Between a servo motor's two end castings, 163 mm apart, sits the body that holds the stator and sheds its heat. From its front end, the steel stator stack runs from 42 to 132 mm, is 100.2 mm across and goes in from the rear. It must stay tight with the winding at 130 °C and react 24 Nm. A 4 mm pin from below, at 125 mm, enters a groove in the stack. The castings' registers are 99.16 mm across in front and 99.96 behind, each 7 mm long with an O-ring. Four M4 tie bolts run the full length at ±49.5, ±31.5, and a 3 mm dowel sits at 31.5, −49.5 at each end. Four M8 mounting bolts with 16 mm washers, on a 130 mm circle in the corners, need room. Stay within 116 mm square. An M5 leak-test port opens on top, ahead of the stack. The earth lead ends on the rear casting, and reaches this body and the front casting only through the joint faces. Coolant splashes it; 12,000 a year.

One section serves the whole length, so 6063-T6 is extruded and sawn. The die forms the four 5 mm tie-bolt holes, which would be slow to drill through 163 mm. The faces are crowned, 115.6 mm across, with coves of R10 at the corners that clear an M8 washer by about 0.5 mm.

The stator seat is bored to 100 mm and the front register to 99.2 mm in one set-up, which keeps them in line and leaves a 0.4 mm step where the stack stops. The stack is 0.2 mm oversize, or 0.165 mm at the top of H7. Aluminium outgrows steel by 0.00114 mm/K on this diameter, so the fit lasts to about 165 °C. About 6.2 mm of wall remains between bore and tie-bolt holes.

Both mouths have 1 mm chamfers to lead the O-rings in. The stator pin's hole goes right through the wall, so the pin is pressed in with sealant to keep coolant out. Paint covers the outside, but both end faces are machined and masked: their bare metal earths the housing.

CAD program (build123d, mm):

```python
"""Housing, built about Z with Y up: its front end lies at z = 0, its rear end at z = -163.

STACK_Z and the stations in STATOR_PIN and PORT count from the front casting's mounting face, FLANGE_T ahead of the front end.
"""

from build123d import *

EDGE_BREAK = 0.4
PIN_FIT = 0.02  # dowels, in holes reamed under size
FLANGE_T = 10
HOUSING_L = 163
CROWN = 57.8  # from the axis to the middle of a face
FACE_EDGE = (37, 53.7)  # where a crowned face ends
COVE_R = 10
EDGE_R = 1.2
BORE = 100  # stator seat and rear register
FRONT_BORE = 99.2  # front register, bored in the same set-up; the stack stops on the step
STATOR_PIN = (4, 8, 48.2, -135)  # from below into the stack's groove: across, long, its tip from the axis, station
DOWEL = (3, 8, 5)  # clocks each end casting: across, long, sunk in the housing
DOWEL_AT = (31.5, -49.5)
MOUTH = 1  # the chamfer that leads the O-rings in
TIE_BOLTS = [(x, y) for x in (-49.5, 49.5) for y in (-31.5, 31.5)]
TIE_HOLE = 5
PORT = (-17, -26)  # leak-test port: across, and along the shaft
PORT_D = 10
PORT_SEAT = 52.3
STACK_Z = -52


def outline(points, plane=Plane.XZ):
    """A closed outline; a third number rounds that corner. On the default plane it is (radius, z), to be revolved."""
    corners = [p[:2] for p in points]
    if sum(a[0] * b[1] - a[1] * b[0] for a, b in zip(corners, corners[1:] + corners[:1])) < 0:
        corners.reverse()
    with BuildSketch(plane) as sketch:
        Polygon(*corners, align=None)
        for x, y, *radius in points:
            if radius:
                fillet(sketch.vertices().sort_by_distance((x, y, 0))[0], radius[0])
    return sketch.sketch


def body_outline(z=0):
    """Four crowned faces, with coves between them that clear the mounting bolts."""
    near, far = FACE_EDGE
    with BuildSketch(Plane.XY.offset(z)) as sketch:
        with BuildLine():
            for quarter in range(0, 360, 90):
                a, b, c, d, e = (Vector(p).rotate(Axis.Z, quarter) for p in [(far, -near), (CROWN, 0), (far, near), (near, near), (near, far)])
                ThreePointArc(a, b, c)
                Polyline(c, d, e)
        make_face()
        edges = [v for v in sketch.vertices() if max(abs(v.X), abs(v.Y)) > near + 1]
        fillet([v for v in sketch.vertices() if v not in edges], COVE_R)
        fillet([v for v in sketch.vertices() if max(abs(v.X), abs(v.Y)) > far - 0.1], EDGE_R)
    return sketch.sketch


STATOR_STOP = STACK_Z + FLANGE_T  # the shoulder that the stack goes in to, from the housing's front

front, r = FRONT_BORE / 2, BORE / 2
with BuildPart() as housing:
    extrude(body_outline(), amount=-HOUSING_L)
    chamfer(housing.edges().filter_by(Plane.XY), EDGE_BREAK)
    revolve(outline([(0, 0), (front + MOUTH, 0), (front, -MOUTH), (front, STATOR_STOP), (r, STATOR_STOP), (r, MOUTH - HOUSING_L), (r + MOUTH, -HOUSING_L),
                     (0, -HOUSING_L)]), Axis.Z, mode=Mode.SUBTRACT)
    with Locations(*TIE_BOLTS):
        Hole(TIE_HOLE / 2)
    with Locations(Location((PORT[0], CROWN, PORT[1] + FLANGE_T), (-90, 0, 0))):
        CounterBoreHole(5 / 2, PORT_D / 2, CROWN - PORT_SEAT, depth=14)
    with Locations(*[(*DOWEL_AT, z) for z in (0, -HOUSING_L)]):
        Hole((DOWEL[0] - PIN_FIT) / 2, DOWEL[2])
        Hole(DOWEL[0] / 2 - 0.1, DOWEL[2] + 0.5)
    with Locations(Location((0, -CROWN, STATOR_PIN[3] + FLANGE_T), (90, 0, 0))):
        Hole((STATOR_PIN[0] - PIN_FIT) / 2, 10)

result = housing.part
```
